Each motor has two box-mounted cable receptacles that must keep coolant and oil out where they are screwed to machined aluminium seats, to IP65. Centred on the receptacle's axis, the metal flange is 41.3 mm square with 3.5 mm corners and is held by four M3 screws on a 31.8 mm square; the shell's 32 mm back enters a 33 mm hole in the seat. Whatever seals the joint has to survive the receptacle being taken off and put back for soldering. That makes 8,000 a year.

A flat ring under the whole flange is enough, as both faces are flat and the screws stand close together. It is cut from 1 mm NBR sheet, which withstands coolant and oil and can be clamped again after a repair. A steel-rule die cuts outline and holes in one stroke and costs little for 8,000 a year.

The outline follows the flange, so nothing sticks out to be torn. The 33 mm hole matches the seat's and leaves a sealing land (41.3 - 33) / 2 = 4.15 mm wide at the narrowest side. The screw holes are 3.4 mm, and 4.3 mm of rubber remains between each of them and the large hole.

Tightened to 0.8 mm, the sheet is squeezed by 20 %. No stop sets that squeeze, so it depends on even tightening of the four screws.

The model, in CadQuery:

```python
"""Receptacle gasket."""

import cadquery as cq

CLEAR = {3: 3.4, 4: 4.5, 5: 5.5}  # clearance holes
SHELL_FLANGE = 41.3
SHELL_FLANGE_R = 3.5
SHELL_SCREWS = 31.8
SHELL_SCREW = 3
SHELL_HOLE = 33
GASKET_T = 1
SHELL_HOLES = [(x * SHELL_SCREWS / 2, y * SHELL_SCREWS / 2) for x, y in ((1, 1), (-1, 1), (-1, -1), (1, -1))]

gasket = (
    cq.Workplane("XY")
    .box(SHELL_FLANGE, SHELL_FLANGE, GASKET_T, centered=(True, True, False))
    .edges("|Z")
    .fillet(SHELL_FLANGE_R)
    .faces(">Z")
    .workplane(origin=(0, 0, GASKET_T))
    .hole(SHELL_HOLE)
    .pushPoints(SHELL_HOLES)
    .hole(CLEAR[SHELL_SCREW])
)

result = gasket
```
